Left wing panel for a survey drone that cruises at 20 m/s and weighs up to 10 kg; 500 a year. Measure x from the centreline, y aft from the root's leading edge, z up from the flat underside.

The root rib spans x 118 to 145: 318 mm chord, 36 mm deep, cut off at y 260. The panel holds a 14 mm carbon sleeve (y 70, z 15) to x 490, a 12 mm tube on the same line from x 453 to 834, a 12 mm sleeve (y 210, z 9) to x 350, and a 6 mm boom rib at x 332 from y 37 to 243. Two removable carbon spars, 12 x 900 mm and 10 x 700 mm, cross the fuselage and slide into the sleeves. Power leads run from the root to x 314. The aileron spans x 556 to 910, hinged at y 210. Its 23 x 12 mm servo has its shaft at x 690, y 160. A 4 mm pitot tube points forward at x 897, z 10; its hoses run to an 18 x 24 x 10 mm airspeed sensor in the servo's bay, at x 667, y 118. A 3 g pull-up lifts the panel with 127 N. Half span: 1,100 mm at most.

Everything inside has to go in after moulding, so the panel is EPO bead foam, open from below. Tubes, boom rib, servo and leads drop into slots, and flat 3 mm covers close the bays.

The chord tapers from 318 mm to 254 mm at x 915, and the rounded tip ends at x 975. With its root rib the panel has about 0.24 m² of area. The section is about 11% thick and flat underneath, which gives the covers a plane seat.

The upper skin is 4 mm, but only about 2.7 mm is left over the rear of the boom rib, where a surface seam crosses it at y 240. Five cross ribs, each 5 mm wide, support it between root and tip. A foam web from y 68 to 81 stands along the main tube, which is bonded into its front, and ties the skin to the covers. Bending goes into the carbon tubes; the foam holds the shape.

The trailing edge is left about 3 mm thick so that beads can fill it. A groove at x 897 takes the pitot tube, with a notch beside it for the hoses.

CAD program (build123d, mm):

```python
"""Wing left. The flat underside lies at z = 130; x and y are the brief's."""

import functools
import math
from build123d import *

ADD, CUT, KEEP = Mode.ADD, Mode.SUBTRACT, Mode.INTERSECT
ON_BASE = (Align.CENTER, Align.CENTER, Align.MIN)
SEAM = 0.5  # gap at the root rib and, behind it, at the wing's joint
GLUE = 0.1
WING_Z, LAND = 130, 3
JOINT_X = 118
RIB_X = 145
RIB_END = 260
ROOT = (0, 318, WING_Z, 36)
WING = [(JOINT_X, *ROOT), (915, 6, 260, WING_Z, 28)]
WING_TIP = [WING[1], (935, 9, 258, 129, 27.5), (950, 16, 256, 126.5, 25), (962, 29, 254, 123.5, 21), (970, 50, 252, 120, 15), (975, 90, 251, 117, 8)]
NOSE_HEIGHT, FLAT_FROM = 0.24, 0.1  # leading edge as a share of the thickness; start of the flat underside as a share of the chord
UPPER = [(0.012, 0.43), (0.05, 0.65), (0.1, 0.8), (0.2, 0.96), (0.3, 1), (0.4, 0.98), (0.5, 0.91), (0.6, 0.8), (0.7, 0.66), (0.8, 0.49), (0.9, 0.29)]
LOWER = [(0.012, 0.11), (0.05, 0.022)]
RIB_WALL = 1.4
WING_PLUG = 12
MAIN_SPAR, REAR_SPAR = (70, 145, 12, 900), (210, 139, 10, 700)  # y, z, diameter, length
SPAR_PLAY = 0.5
SLEEVE_WALL = 1
SLEEVE_LAP = 40
OUTER_SPAR_L = 380
SPAR_BUFFER = 3  # both spars end against foam, which gives if one is cut long
SKIN, COVER_T, LEDGE, WEB, WING_RIBS = 4, 3, 4, 5, (236, 445, 546, 674, 800)  # the wing is cored from below
SHEAR_WEB = (68, 81)  # y; it stands on the covers, and the main spar's sleeve and the outer tube are bonded along its front
COVER_Y, COVER_END = (24, 198, 276), 912  # front edge, rear edge at the aileron and at the root
CHANNEL_Y = (108, 140)
CHANNEL_TOP = 144
PLUG_AT = (130, 144)
PLUG_BAY = 40
AILERON_X = (556, 910)
AILERON_Y = 210
AILERON_Z = 141
AILERON_HINGES = (650, 800)
SERVO_BAY, SERVO_COVER_T = ((645, 708), (100, 186)), 1  # x and y
PITOT_AT = (897, -45, 140)
PITOT_D = 4
HOSE_NOTCH = (885, 899)
DIMPLE_AT, DIMPLE = (472, 205), (4, 1)  # diameter, depth
PATCH_Y, PATCH_W, PATCH_SEAM = (58, 240), 48, (6, 0.7)  # faint seams over the boom's hardpoint: ends, width; a seam's width and depth
BOOM_X = 332
BOOM_SCREWS = (86, 235)
HARDPOINT_Y = (37, 243)
HARDPOINT_T = 6
HARDPOINT_BOSS = 10
HINGE_D = 3
HINGE_L = 15
HINGE_GAP = 0.8
SERVO = (23, 12, 23)
WING_SERVO = (160, 137.5)


def between(rows, at):
    """The row at a station, on curves through the rows that never overshoot them."""
    rates = [[(v - u) / (b[0] - a[0]) for u, v in zip(a, b)] for a, b in zip(rows, rows[1:])]
    slopes = [rates[0], *([2 * p * q / (p + q) if p * q > 0 else 0 for p, q in zip(a, b)] for a, b in zip(rates, rates[1:])), rates[-1]]
    k = min(max(sum(r[0] <= at for r in rows) - 1, 0), len(rows) - 2)
    h = rows[k + 1][0] - rows[k][0]
    t = (at - rows[k][0]) / h
    return [(1 + 2 * t) * (1 - t) ** 2 * a + t * (1 - t) ** 2 * h * p + t * t * (3 - 2 * t) * b + t * t * (t - 1) * h * q
            for a, b, p, q in zip(rows[k], rows[k + 1], slopes[k], slopes[k + 1])]


def wing_section(x, lead, trail, base, thick, inset=0.0, land=LAND):
    """Flat-bottomed aerofoil, about 11% thick; inset draws its outline in."""
    chord, land = trail - lead - 2 * inset, min(land, 0.45 * thick)
    spot = lambda f, h, face: Vector(x, lead + inset + f * chord, base + h * thick - face * inset)
    lift = max(land / thick - 0.1, 0)
    nose, flat, top, low = spot(0, NOSE_HEIGHT, 0), spot(FLAT_FROM, 0, -1), spot(1, land / thick, 1), spot(1, 0, -1)
    upper = [nose, *(spot(f, h + lift * f ** 3, 1) for f, h in UPPER), top]
    lower = [nose, *(spot(f, h, -1) for f, h in LOWER), flat]
    stations = lambda table, end: [0, *(math.sqrt(f) for f, _ in table), math.sqrt(end)]
    return Face(Wire([Edge.make_spline(upper, [Vector(0, 0, 1.7 * thick), Vector(0, 2 * chord, -4 * thick * (1 - 2 * lift))], parameters=stations(UPPER, 1), scale=False),
                      Edge.make_line(top, low), Edge.make_line(low, flat),
                      Edge.make_spline(lower, [Vector(0, 0, -1.3 * thick), Vector(0, 2 * chord * math.sqrt(FLAT_FROM), 0)], parameters=stations(LOWER, FLAT_FROM), scale=False)]))


def wing_at(x):
    t = (x - WING[0][0]) / (WING[1][0] - WING[0][0])
    return [a + t * (b - a) for a, b in zip(*WING)]


def wing_top(x, y):
    _, lead, trail, base, thick = wing_at(x)
    return base + thick * between(UPPER, (y - lead) / (trail - lead))[1]


def outline(points, plane=Plane.XY, grow=0.0):
    """A polygon on a plane; a third number rounds that corner."""
    with BuildSketch() as sketch:
        with BuildLine():
            Polyline([p[:2] for p in points], close=True)
        make_face()
        for p in points:
            if len(p) > 2:
                fillet(sketch.vertices().sort_by_distance((*p[:2], 0))[0], p[2])
        if grow:
            offset(amount=grow)
    face = sketch.sketch.face()
    return plane * (face if face.normal_at().Z > 0 else -face)


def span(middle, size):
    return middle - size / 2, middle + size / 2


def block(xs, ys, zs, mode=ADD):
    with Locations((sum(xs) / 2, sum(ys) / 2, sum(zs) / 2)):
        Box(*(abs(b - a) for a, b in (xs, ys, zs)), mode=mode)


def patch(us, vs, mode=ADD):
    with Locations((sum(us) / 2, sum(vs) / 2)):
        Rectangle(us[1] - us[0], vs[1] - vs[0], mode=mode)


def rod(at, way, d, length, mode=ADD, d_end=None):
    with Locations(Plane(at, z_dir=way)):
        if d_end is None:
            Cylinder(d / 2, length, align=ON_BASE, mode=mode)
        else:
            Cone(d / 2, d_end / 2, length, align=ON_BASE, mode=mode)


@functools.cache
def wing_body():
    with BuildPart() as body:
        loft([wing_section(*r) for r in WING], ruled=True)
        loft([wing_section(*r) for r in WING_TIP])
    return body.part


def rib_hollow(x, less=0.0):
    """Inside of a root rib."""
    lead, trail, base, thick = ROOT
    return wing_section(x, lead, trail - 3 * RIB_WALL, base, thick, RIB_WALL + less, 3 * RIB_WALL)


def cover_plan(outer, grow=0.0):
    """Plan of one of the two flat covers under the wing."""
    (front, at_aileron, at_root), ((x0, x1), (bay, _)) = COVER_Y, SERVO_BAY
    rear = lambda x: (x, round(at_root - ROOT[1] + wing_at(x)[2]))
    inboard, outboard = span(BOOM_X, HARDPOINT_BOSS + 1)
    if not outer:
        return outline([(RIB_X + SEAM, front), (inboard, front), rear(inboard), rear(RIB_X + SEAM)], grow=grow)
    step = AILERON_X[0] - 6
    return outline([(outboard, front), (COVER_END, front), (COVER_END, at_aileron), (x1, at_aileron), (x1, bay), (x0, bay), (x0, at_aileron), (step, at_aileron), rear(step), rear(outboard)], grow=grow)


SLEEVE_ENDS = (MAIN_SPAR[3] / 2 + SLEEVE_LAP, REAR_SPAR[3] / 2 + SPAR_PLAY)
OUTER_SPAR_X = MAIN_SPAR[3] / 2 + SPAR_PLAY + SPAR_BUFFER


@functools.cache
def wing_panel():
    below, plug_x, (bay_x, bay_y) = WING_Z - 5, RIB_X - WING_PLUG, SERVO_BAY
    with BuildPart() as wing:
        add(wing_body())
        block((JOINT_X - 1, RIB_X), (-5, RIB_END + SEAM), (below, 180), CUT)
        block((JOINT_X - 1, JOINT_X + SEAM), (RIB_END, 330), (below, 180), CUT)
        with BuildPart():  # plug that is bonded into the root rib
            extrude(rib_hollow(plug_x, 0.4), WING_PLUG, dir=(1, 0, 0))
            block((JOINT_X, RIB_X + 1), (RIB_END - 2 * RIB_WALL, 330), (below, 180), CUT)
        block(AILERON_X, (AILERON_Y - HINGE_GAP, 330), (below, 180), CUT)
        with BuildPart(mode=CUT):
            with BuildSketch(Plane.XY.offset(WING_Z - 1)) as bays:
                add([cover_plan(outer, -LEDGE) for outer in (False, True)])
                for x in WING_RIBS:
                    patch(span(x, WEB), (0, 300), CUT)
                patch((RIB_X, COVER_END), span(MAIN_SPAR[0], WEB), CUT)
                patch((RIB_X, OUTER_SPAR_X + OUTER_SPAR_L + WEB), SHEAR_WEB, CUT)
                patch((BOOM_X, SLEEVE_ENDS[1] + WEB), span(REAR_SPAR[0], 20), CUT)
            extrude(bays.sketch, 40)
            add(Pos(0, 0, -SKIN) * wing_body(), mode=KEEP)
        for outer in (False, True):
            extrude(Pos(0, 0, below) * cover_plan(outer), WING_Z + COVER_T - below, mode=CUT)
        for (y, z, d, _), wall, end in ((MAIN_SPAR, SLEEVE_WALL, SLEEVE_ENDS[0]), (MAIN_SPAR, 0, OUTER_SPAR_X + OUTER_SPAR_L), (REAR_SPAR, SLEEVE_WALL, SLEEVE_ENDS[1])):
            with BuildSketch(Plane.YZ.offset(JOINT_X)):
                with Locations((y, z - 20)):
                    SlotCenterToCenter(40, d + 2 * wall + GLUE, rotation=90)
            extrude(amount=end + GLUE - JOINT_X, mode=CUT)
        block((JOINT_X, COVER_END - 30), CHANNEL_Y, (below, CHANNEL_TOP), CUT)
        block((JOINT_X, RIB_X + 15), span(PLUG_AT[0], PLUG_BAY), (below, PLUG_AT[1] + 7), CUT)
        extrude(hardpoint_outline(BOOM_X, GLUE, below), HARDPOINT_T / 2 + GLUE, both=True, mode=CUT)
        for y in BOOM_SCREWS:
            rod((BOOM_X, y, WING_Z - 1), (0, 0, 1), HARDPOINT_BOSS + 2 * GLUE, HARDPOINT_BOSS + 1 + GLUE, CUT)
        block(bay_x, bay_y, (below, WING_Z + SERVO_COVER_T), CUT)
        block((bay_x[0] + 2, bay_x[1] - 2), (bay_y[0] + 2, bay_y[1] - 2), (below, WING_SERVO[1] + SERVO[1] / 2), CUT)
        for x in AILERON_HINGES:
            block(span(x, HINGE_D + GLUE), span(AILERON_Y, 2 * HINGE_L + 1), (AILERON_Z - HINGE_D / 2, 180), CUT)
        half, depth = PATCH_SEAM[0] / 2, PATCH_SEAM[1]
        vee = lambda u, top: [(u, top - depth), (u + 3 * half, top + 2 * depth), (u - 3 * half, top + 2 * depth)]
        ys = [PATCH_Y[0] + half + (PATCH_Y[1] - PATCH_Y[0] - 2 * half) * k / 8 for k in range(9)]
        loft([outline(vee(BOOM_X, wing_top(BOOM_X, y) + 0.1), Plane.XZ.offset(-y)) for y in ys], mode=CUT)
        for y in PATCH_Y:
            loft([outline(vee(y, wing_top(x, y)), Plane.YZ.offset(x)) for x in span(BOOM_X, PATCH_W)], mode=CUT)
        rod((*DIMPLE_AT, wing_top(*DIMPLE_AT) - DIMPLE[1]), (0, 0, 1), DIMPLE[0] - 1, 2 * DIMPLE[1], CUT, DIMPLE[0] + 1)
    return wing.part


def hardpoint_outline(x, grow=0.0, base=WING_Z):
    top, (front, rear) = lambda y, z: (y, z, 3), HARDPOINT_Y
    return outline([(front, base), (rear, base), top(rear, 143), top(REAR_SPAR[0] + 4, 148), top(MAIN_SPAR[0] + 28, 155), top(MAIN_SPAR[0] - 12, 155), top(front, 146)], Plane.YZ.offset(x), grow)


with BuildPart() as wing:
    add(wing_panel())
    block(span(PITOT_AT[0], PITOT_D + GLUE), (0, MAIN_SPAR[0] + WEB), (WING_Z - 5, PITOT_AT[2] + PITOT_D / 2), CUT)
    block(HOSE_NOTCH, span(MAIN_SPAR[0], 2 * WEB), (WING_Z - 5, PITOT_AT[2] + PITOT_D / 2), CUT)

result = wing.part
```
